We need a small lug that joins the panels of an indoor robot to its body wall. Each car has fourteen, so 14,000 a year, and one shape must serve every place.

The wall is 2 mm aluminium sheet, with a slot 8.2 x 2.2 mm for each lug. The lug stands square to the wall's inner face, and the wall must be smooth outside once the lug is in. A panel lies flat against one face of the lug. Its M3 screw is 9.5 mm from the wall's inner face, centred on the slot, and enters from the panel's side. There is no room for a spanner behind, so the thread must stay with the lug.

The worst load is 32 N along the screw, when the car is lifted on one side. Hands reach in here during assembly.

One flat blank does the whole job, so there is no fold to hold square: it is laser-cut from 2 mm aluminium 5052, the same family as the wall, so the two weld together. It is tumbled, and coated together with the wall.

An 8 mm wide tongue, 2 mm long, fills the wall's thickness and places the lug; it is welded there from outside and the weld ground flush. The shoulders beside it bear on the wall's inner face and set the screw's distance.

The body is 16 mm wide and 14.5 mm long. The 4.2 mm hole takes a self-clinching M3 nut and has 5 mm from its centre to the free edge, so the sheet is not pushed out when the nut is pressed in.

At the wall the load gives 32 x 9.5 = 304 N mm. Even if the tongue alone carried it, that is 304 / 5.3 = 57 MPa. The two free corners are rounded to R2 for the hands.

The part in CadQuery (millimetres):

```python
"""Wall lug. The panel bears on z = 0 and the wall on x = -LUG_HOLE; the screw is the z axis."""

import cadquery as cq

CLINCH = {3: (4.2, 6.3, 1.5), 4: (5.4, 7.9, 2)}  # self-clinching nuts: hole, body, height
SHEET = 2
LUG_W = 16
LUG_L = 14.5
LUG_HOLE = 9.5
LUG_R = 2
LUG_TONGUE_W = 8

lug = (
    cq.Workplane("XY", origin=(-LUG_HOLE, 0, 0))
    .box(LUG_L, LUG_W, SHEET, centered=(False, True, False))
    .edges("|Z and >X")
    .fillet(LUG_R)
)
tongue = cq.Workplane("XY", origin=(-LUG_HOLE - SHEET, 0, 0)).box(
    SHEET, LUG_TONGUE_W, SHEET, centered=(False, True, False)
)
hole = cq.Workplane("XY").circle(CLINCH[3][0] / 2).extrude(SHEET)

result = lug.union(tongue).cut(hole)
```
